Sliding latch that holds a small module on a DIN rail.

- Datum: lower edge of a 35 mm rail is Y 0 (±0.3 between rails); Y up, X from the centre, Z forward from the module's back, mm.
- Rail flange: Z 4.2 to 5.2, against the channel's floor at 5.2.
- Channel: 16.8 wide; in front of guides 1.8 thick it widens to 20.8. Guides end at Y -21.45.
- Post on the floor: top Y -9.95, back Z 2.2, 5 wide at the top, flanks spreading 17° a side, rounded foot at Y -14.95, 6.5 wide at most; slot 3 wide, 3.2 deep from the top.
- Two coil springs: X ±9.4, Z 6, bore 3.1, lower ends Y -21.45, 12 long at rest. They enter separately; notches 1.6 wide in the end wall give access.
- Module ends at Y -23.55; a 5.5 x 1 screwdriver reaches past it from the front.
- Loads: 69 N pulling the module off; 60 N on the tail from the screwdriver.
- Snaps on by hand. 20,000 a year.

Sliding on plastic and a finger that must flex once at assembly point to acetal, injection moulded.

Two noses, each 4.6 mm wide, have bevels of about 45 degrees, so the rail drives the slide down as the module goes on. Their holding faces are square to the pull. Wedges on the skids press the rail to the floor; under a hard pull the noses keep 1.7 mm of hold. With 34 N each, their 2.0 mm thick section there sees about 10 MPa.

Runners 20 mm wide pass the load to the guides, and shoulders stop the slide at their ends. Thin lugs, 1.2 mm, pass the notches and carry spigots for the springs.

A barb under the central finger rides over the post once, then ends the stroke at 3.4 mm. Just before that, two arms meet the post's flanks and soften the stop. The tail has an 8.4 x 1.2 mm slot for the blade, and five pockets core the web above it into a truss.

The model, in FreeCAD:

```python
"""Rail slide.

Y 0 is at the tips of its noses, 2.85 above the rail's lower edge while the shoulders are on their stop.
Z 0 is the slide's back, 0.1 in front of the module's back while the skids are on the floor.
RAIL_TOP, NOSE_Y and POST_TOP count from the module's middle, 17.35 above the rail's lower edge.
"""

import FreeCAD as App
import Part
from FreeCAD import Vector
from math import atan2, cos, radians, sin, sqrt, tan

EDGE = 1
BLEND = 0.4
BREAK = 0.25
DRAFT = 1
SHUT_OFF = 3
RAIL_W = 35
SEAT_DEEP = 5.2
RAIL_TOP = 17.65
OVERLAP, GRIP = 2.5, 0.35  # the noses' hold on the rail, and how far the rail keeps the slide off its stop
NOSE_Y = RAIL_TOP - RAIL_W + OVERLAP + GRIP
CHANNEL_W = 16.8
GROOVE_W = 20.8
POST_TOP = -27.3
POST_SLOT_L = 3.2
GUIDE_T, POST_H, STROKE = 1.8, 3, 3.4
SLIDE_W, SLIDE_L, SLIDE_R, RUNNER_W, RUNNER_AT = 16.2, 33.2, 0.7, 20, 1.7
SLIDE_T, SLIDE_SINK, SKID_W, PLAY, LAND = 3.5, 0.1, 1, 0.2, 0.2
NOTCH_W, NOTCH_L, BEVEL_L = 7, 6.2, 3.3
WINDOW_W, WINDOW_AT, WINDOW_END = 12.6, 9.5, 20.9
FINGER_W, FINGER_END = 2.4, 13.5
BEVEL_R, BRIDGE_T, PASSAGE_W, BARB = 35, 1.8, 10, 0.7
ARM_T, ARM_LEAN, KNEE_X, KNEE_AT, KNEE_R, TIP_L, TIP_FLARE = 1.8, 23, 3.3, 11.9, 1.1, 1.2, 30
PEG_D, PEG_X, PEG_AT = 1.7, 3.75, 11.1  # under the arms' tips
TRUSS_AT, TRUSS_L, TRUSS_RIB = 22.5, 3.9, 1.2
TRUSS_DEEP = 1.5
SHOULDER_AT, SHOULDER_L, BUMP_X, BUMP_R, BUMP_H = 24.3, 4.6, 8, 1.5, 0.5
TAIL_W, TAIL_CHAMFER = 13, 2.5
KEYHOLE_D, KEYHOLE_AT, BLADE_W, BLADE_T, BLADE_AT = 4, 29.8, 8.4, 1.2, 29.3
BARB_AT = NOSE_Y - POST_TOP + POST_SLOT_L - STROKE
SKID_X, SKID_H = (WINDOW_W + SKID_W) / 2, SEAT_DEEP - SLIDE_SINK - SLIDE_T  # the skids' height is the flange's room under the noses
RUNNER_Z, BARB_Z = GUIDE_T + PLAY - SLIDE_SINK, SLIDE_T + SKID_H - POST_H + BARB
SPRING_D = 4
SPRING_L = 12
SPRING_X = (CHANNEL_W + GROOVE_W) / 4
SPRING_Z = 6
LUG_T, LUG_L, SPIGOT_H, SPIGOT_L = RUNNER_W - 2 * SPRING_X, 6, 2.4, 4
SPRING_AT, SPIGOT_Z = SHOULDER_AT - SPRING_L, SPRING_Z - SLIDE_SINK - SPIGOT_H / 2


def corner(before, at, after, r):
    """A corner of an outline: the three points of its arc, or one point if it is sharp."""
    if not r:
        return [at]
    a, b = (at - before).normalize(), (after - at).normalize()
    half = a.getAngle(b) / 2
    middle = at + (b - a).normalize() * (r / cos(half) - r)
    return [at - a * (r * tan(half)), middle, at + b * (r * tan(half))]


def outline(corners):
    """A closed wire through arcs and sharp corners, with straight lines between them."""
    edges = []
    for a, b in zip(corners, corners[1:] + corners[:1]):
        if len(a) == 3:
            edges.append(Part.Arc(*a).toShape())
        if not a[-1].isEqual(b[0], 1e-6):
            edges.append(Part.LineSegment(a[-1], b[0]).toShape())
    return Part.Wire(edges)


def polygon(corners):
    """A closed wire round corners, each of them x, y and its radius."""
    points = [Vector(x, y, 0) for x, y, r in corners]
    befores, afters = points[-1:] + points[:-1], points[1:] + points[:1]
    return outline([corner(a, p, b, c[2]) for a, p, b, c in zip(befores, points, afters, corners)])


def mirrored(corners):
    """The same corners on the other side of x = 0, in the order of travel."""
    return [[Vector(-p.x, p.y, 0) for p in reversed(c)] for c in reversed(corners)]


def drafted(plan, z0, z1, at=(0, 0), angle=DRAFT):
    """A plan at z0, extruded to z1 and narrowing on the way."""
    shrink = abs(z1 - z0) * tan(radians(angle))
    start = plan(0).translated(Vector(at[0], at[1], z0))
    end = plan(-shrink).translated(Vector(at[0], at[1], z1))
    return Part.makeLoft([start, end], True, True)


def block(w, l, z0, z1, at=(0, 0), r=0, angle=DRAFT):
    """A drafted block, w x l at z0."""

    def plan(grow):
        x, y = w / 2 + grow, l / 2 + grow
        bend = r + grow if r else 0
        return polygon([(x, -y, bend), (x, y, bend), (-x, y, bend), (-x, -y, bend)])

    return drafted(plan, z0, z1, at, angle)


def pin(d, z0, z1, x, y, angle=DRAFT):
    """A drafted pin, d across at z0."""
    h = abs(z1 - z0)
    return Part.makeCone(d / 2, d / 2 - h * tan(radians(angle)), h, Vector(x, y, z0), Vector(0, 0, z1 - z0))


def opening(plan):
    """A drafted opening through the slide, which widens towards z = 0."""
    return drafted(plan, SLIDE_T, 0, angle=-DRAFT / 2)


def crosswise(wire, w):
    """A profile in the YZ plane, extruded to w, half of it to each side."""
    return Part.Face(wire).translated(Vector(-w / 2, 0, 0)).extrude(Vector(w, 0, 0))


def slide_window(grow):
    """The opening round the stop finger and the two spring arms."""
    x, top, bottom = WINDOW_W / 2 + grow, grow - WINDOW_AT, -WINDOW_END - grow
    finger_x, finger_end = FINGER_W / 2 - grow, grow - FINGER_END
    knee, down = Vector(KNEE_X, -KNEE_AT, 0), Vector(tan(radians(ARM_LEAN)), -1, 0)
    flare = Vector(sin(radians(TIP_FLARE)), cos(radians(TIP_FLARE)), 0)
    tip = knee + flare * TIP_L
    # The arm's two sides, which meet their neighbours at the knee, the window's end and its side
    half = ARM_T / 2 - grow
    across = Vector(flare.y, -flare.x, 0) * half
    lean = radians(ARM_LEAN - TIP_FLARE) / 2
    mitre = Vector(cos(lean), sin(lean), 0) * (half / cos(radians(ARM_LEAN + TIP_FLARE) / 2))
    inner, outer = knee - mitre, knee + mitre
    foot = inner + down * (inner.y - bottom)
    root = outer + down * ((x - outer.x) / down.x)
    side, finger_root, finger_tip = Vector(x, top, 0), Vector(finger_x, top, 0), Vector(finger_x, finger_end, 0)
    right = [
        corner(Vector(0, bottom, 0), foot, inner, BREAK + grow),
        corner(foot, inner, tip - across, KNEE_R + half),
        [tip - across, tip + flare * half, tip + across],
        corner(tip + across, outer, root, KNEE_R - half),
        # Round roots, so that the mould has no knife edge
        corner(outer, root, side, BLEND + grow),
        corner(root, side, finger_root, BREAK + grow),
        # Finger
        corner(side, finger_root, finger_tip, BREAK + grow),
        corner(finger_root, finger_tip, Vector(0, finger_end, 0), BLEND - grow),
    ]
    return outline(right + mirrored(right))


def keyhole(grow):
    """The keyhole in the tail, with a slot for a blade."""
    hole, hole_r, r = Vector(0, -KEYHOLE_AT, 0), KEYHOLE_D / 2 + grow, SLIDE_R - grow
    x, y = BLADE_W / 2 + grow, BLADE_T / 2 + grow

    def blend(side):
        """From the slot's upper (1) or lower (-1) edge to the round hole."""
        edge = side * y - BLADE_AT
        centre_y = edge + side * r
        centre = Vector(sqrt((hole_r + r) ** 2 - (centre_y + KEYHOLE_AT) ** 2), centre_y, 0)
        start = Vector(centre.x, edge, 0)
        end = hole + (centre - hole) * (hole_r / (hole_r + r))
        return [start, centre + ((start + end) * 0.5 - centre).normalize() * r, end]

    right = [blend(-1)[::-1], [Vector(x, -BLADE_AT - y, 0)], [Vector(x, y - BLADE_AT, 0)], blend(1)]
    left = mirrored(right)
    upper = [right[-1][-1], hole + Vector(0, hole_r, 0), left[0][0]]
    lower = [left[-1][-1], hole - Vector(0, hole_r, 0), right[0][0]]
    return outline(right + [upper] + left + [lower])


def slide_reliefs():
    """On the hidden side: the post's way under bridge, finger and arms."""
    return block(PASSAGE_W, WINDOW_END - NOTCH_L, BRIDGE_T, SLIDE_T, (0, EDGE - (WINDOW_END + NOTCH_L) / 2), SLIDE_R, -SHUT_OFF)


def runner_gap(x):
    """Under the guide: the gap through which the mould forms the spring's spigot."""
    return block(LUG_T + 2 * PLAY, SPIGOT_L + BLEND, SPIGOT_Z, 0, (x, -SPRING_AT - (SPIGOT_L + BLEND) / 2), angle=-SHUT_OFF)


end = SHOULDER_AT + SHOULDER_L
shoulder = SHOULDER_AT + SHOULDER_L / 2
middle, inner = -(end + RUNNER_AT) / 2, SLIDE_W / 2 - EDGE


def tail(grow):
    """The tail's plan, with chamfered corners at its end."""
    x, y, r = TAIL_W / 2 + grow, (SLIDE_L - SHOULDER_AT) / 2 + grow, SLIDE_R + grow
    chamfer = TAIL_CHAMFER + (2 - sqrt(2)) * grow
    return polygon([
        (x - chamfer, -y, r),
        (x, chamfer - y, r),
        (x, y, 0),
        (-x, y, 0),
        (-x, chamfer - y, r),
        (chamfer - x, -y, r),
    ])


slide = block(SLIDE_W, shoulder, SLIDE_T, 0, (0, -shoulder / 2), SLIDE_R, DRAFT / 2)
slide = slide.fuse([
    block(RUNNER_W, SHOULDER_L, SLIDE_T, 0, (0, -shoulder), SLIDE_R, DRAFT / 2),
    drafted(tail, SLIDE_T, 0, (0, -(SHOULDER_AT + SLIDE_L) / 2), DRAFT / 2),
    pin(2 * BUMP_R, SLIDE_T, 0, BUMP_X, BUMP_R - BUMP_H - end, DRAFT / 2),
])
slide = slide.cut(block(NOTCH_W, 2 * NOTCH_L, SLIDE_T, 0, angle=-DRAFT / 2))
slide = slide.cut(opening(slide_window)).cut(opening(keyhole))


# The runners end inside the shoulders
def runner(grow):
    """A runner's plan, rounded at its front."""
    x, y, r = (RUNNER_W / 2 - inner) / 2 + grow, (shoulder - RUNNER_AT) / 2 + grow, SLIDE_R + grow
    return polygon([(x, -y, 0), (x, y, r), (-x, y, r), (-x, -y, 0)])


for side in (1, -1):
    # Runner
    slide = slide.fuse(
        drafted(runner, SLIDE_T, RUNNER_Z, (side * (RUNNER_W / 2 + inner) / 2, -(shoulder + RUNNER_AT) / 2), DRAFT / 2)
    )
    # Skid on the channel's floor, and the spring's lug and spigot
    slide = slide.fuse(block(SKID_W, end - RUNNER_AT, SLIDE_T, SLIDE_T + SKID_H, (side * SKID_X, middle)))
    slide = slide.fuse(
        block(LUG_T, LUG_L, SLIDE_T, SPIGOT_Z + (SPIGOT_H + SPRING_D) / 2, (side * SPRING_X, LUG_L / 2 - SPRING_AT), angle=DRAFT / 2)
    )
    slide = slide.fuse(
        block(LUG_T - PLAY, 2 * SPIGOT_L, SPIGOT_Z, SPIGOT_Z + SPIGOT_H, (side * SPRING_X, -SPRING_AT), BLEND)
    )

# Lead-in of the noses, crowned so that it is steepest where the springs press most
foot, lip = Vector(0, -BEVEL_L, 0), Vector(0, 0, SLIDE_T - LAND)
crown = BEVEL_R - sqrt(BEVEL_R**2 - ((lip - foot).Length / 2) ** 2)
crest = (foot + lip) * 0.5 + Vector(0, lip.z, foot.y).normalize() * crown
lead_in = crosswise(
    Part.Wire([
        Part.LineSegment(foot, Vector(0, 0, 0)).toShape(),
        Part.LineSegment(Vector(0, 0, 0), lip).toShape(),
        Part.Arc(lip, crest, foot).toShape(),
    ]),
    SLIDE_W,
)
# The skids end in wedges, which bear on the rail's edge and press it on the floor
wedge = [
    Vector(0, -RUNNER_AT, SLIDE_T),
    Vector(0, -RUNNER_AT, SLIDE_T + SKID_H),
    Vector(0, -RUNNER_AT - SKID_H, SLIDE_T + SKID_H),
]
wedges = crosswise(Part.makePolygon(wedge + wedge[:1]), SLIDE_W)
slide = slide.cut(lead_in).cut(wedges)
slide = slide.cut(slide_reliefs()).cut(runner_gap(SPRING_X)).cut(runner_gap(-SPRING_X))

# Barb under the finger: it rides over the post once, and then ends the stroke
hook = [
    Vector(0, -NOTCH_L, BRIDGE_T),
    Vector(0, BLEND - BARB_AT, BARB_Z),
    Vector(0, -BARB_AT, BARB_Z),
    Vector(0, -BARB_AT, BRIDGE_T),
]
barb = crosswise(Part.makePolygon(hook + hook[:1]), FINGER_W - PLAY)
slide = slide.fuse(barb)
# Pegs that meet the post over the last 0.5 of the stroke: the arms bend by under 0.2 and cushion the stop
for x in (PEG_X, -PEG_X):
    slide = slide.fuse(pin(PEG_D, BRIDGE_T, SLIDE_T, x, -PEG_AT))

# Five pockets that leave a truss
nodes = [Vector((k - 2) * WINDOW_W / 4, -TRUSS_AT - TRUSS_L * (1 - k % 2), 0) for k in range(5)]
pockets = Part.makeBox(WINDOW_W, TRUSS_L, TRUSS_DEEP, Vector(-WINDOW_W / 2, -TRUSS_AT - TRUSS_L, 0))
rise = Vector(0, TRUSS_RIB / 2 / cos(atan2(TRUSS_L, WINDOW_W / 4)), 0)
ribs = [node + rise for node in nodes] + [node - rise for node in reversed(nodes)]
truss = Part.Face(Part.makePolygon(ribs + ribs[:1])).extrude(Vector(0, 0, TRUSS_DEEP))
slide = slide.cut(pockets.cut(truss))

result = slide.removeSplitter()
Part.show(result)
```
